Torque of 2.94 N m, in both directions, has to pass from a servo inside a sealed housing to a metal hub outside it, under fresh water at 0.5 bar. Along the axis from the end face of the servo's spline (24 teeth, 5.8 mm over the tips, 5.3 mm at the roots), the servo's body lies 4 mm back; a lip seal for a 12 mm shaft sits 3 to 6 mm out, and the hub, 4 mm thick with a 7 mm hexagonal hole, starts at 7.5 mm. An M3 screw from outside, its head in the plastic fork that the hub is glued into, runs through everything into the servo's output and clamps it together, and an O-ring 3.2 × 0.8 is to keep water in the screw's bore away from the spline. Thirty-six are needed each year.

The shaft must run true in its seal and resist water, so it is turned from stainless 316, with a milled hexagon and a broached spline.

The socket is 3.8 mm deep, which leaves 0.2 mm to the servo's body. A 0.5 mm cone leads in, and a 6.4 × 1 mm undercut gives the broach somewhere to run out, so the spline's end seats on a turned face. That leaves 2.3 mm of full teeth, at 77 MPa on their flanks. In the seat lies a gland 5 mm wide and 0.65 mm deep, which squeezes the O-ring by 19 per cent.

The outside is 12 mm through the seal and ends in a shoulder for the hub. Beyond it the hexagon is 4 mm long and 6.9 mm across flats, so it slides into the hub; thread locker fills the 0.1 mm. With its 3.1 mm screw bore it sees about 50 MPa in torsion.

The part in CadQuery (millimetres):

```python
"""Drive shaft. One screw draws fork, hub and shaft onto the servo's spline, whose end seats on a turned face; an O-ring sunk in that face shuts the screw's bore.
The spline's end face lies at Z = -21.5; the hub lies toward -Z, the servo toward +Z."""

import math

import cadquery as cq

SHAFT_D = 12
HUB_Z = -33
HUB_T = 4
HEX = 7
HEX_PLAY = 0.1  # across the shaft's flats; the shaft screw clamps the hub, and its thread locker fills this play
SPLINE_D, SPLINE_ROOT, SPLINE_TEETH, SPLINE_END = 5.8, 5.3, 24, -21.5  # 24-tooth servo spline
SHAFT_TOP = -17.7
SOCKET_DEPTH = 3.8
SHAFT_END = HUB_Z
SPLINE_PLAY, SOCKET_MOUTH, UNDERCUT, SCREW_BORE = 0.04, 0.5, (6.4, 1), 3.1  # the broach runs out into the undercut
HORN_GLAND = (5, 0.65)


def post(d, z0, z1):
    """A cylinder along Z."""
    return cq.Workplane("XY", origin=(0, 0, z0)).circle(d / 2).extrude(z1 - z0)


def turned(profile):
    """A profile of (radius, z), revolved about Z."""
    return cq.Workplane("XZ").polyline(profile).close().revolve(360, (0, 0, 0), (0, 1, 0))


def hex_points(flats):
    """The corners of a hexagon, given across its flats, with a corner on +X."""
    radius = flats / 2 / math.cos(math.pi / 6)
    return [(radius * math.cos(i * math.pi / 3), radius * math.sin(i * math.pi / 3)) for i in range(6)]


def spline_points(play=0.0):
    """The outline of the servo's 24-tooth spline."""
    count = 2 * SPLINE_TEETH
    points = []
    for i in range(count):
        radius = ((SPLINE_ROOT if i % 2 else SPLINE_D) + play) / 2
        angle = 2 * math.pi * i / count
        points.append((radius * math.cos(angle), radius * math.sin(angle)))
    return points


r, shoulder = SHAFT_D / 2, HUB_Z + HUB_T
shaft = turned([(0, shoulder), (r - 0.4, shoulder), (r, shoulder + 0.8), (r, SHAFT_TOP - 0.3), (r - 0.3, SHAFT_TOP), (0, SHAFT_TOP)])
shaft = shaft.union(
    cq.Workplane("XY", origin=(0, 0, SHAFT_END))
    .polyline(hex_points(HEX - HEX_PLAY))
    .close()
    .extrude(shoulder - SHAFT_END)
)
shaft = (
    shaft.faces(">Z")
    .workplane(origin=(0, 0, SHAFT_TOP))
    .cskHole(SPLINE_ROOT, SPLINE_ROOT + 2 * SOCKET_MOUTH, 90, depth=SOCKET_DEPTH)
)
shaft = shaft.cut(post(UNDERCUT[0], SPLINE_END, SPLINE_END + UNDERCUT[1]))
shaft = shaft.cut(post(HORN_GLAND[0], SPLINE_END - HORN_GLAND[1], SPLINE_END))
shaft = shaft.cut(
    cq.Workplane("XY", origin=(0, 0, SHAFT_TOP))
    .polyline(spline_points(SPLINE_PLAY))
    .close()
    .extrude(-SOCKET_DEPTH)
)
shaft = shaft.cut(post(SCREW_BORE, SHAFT_END, SHAFT_TOP))

result = shaft
```
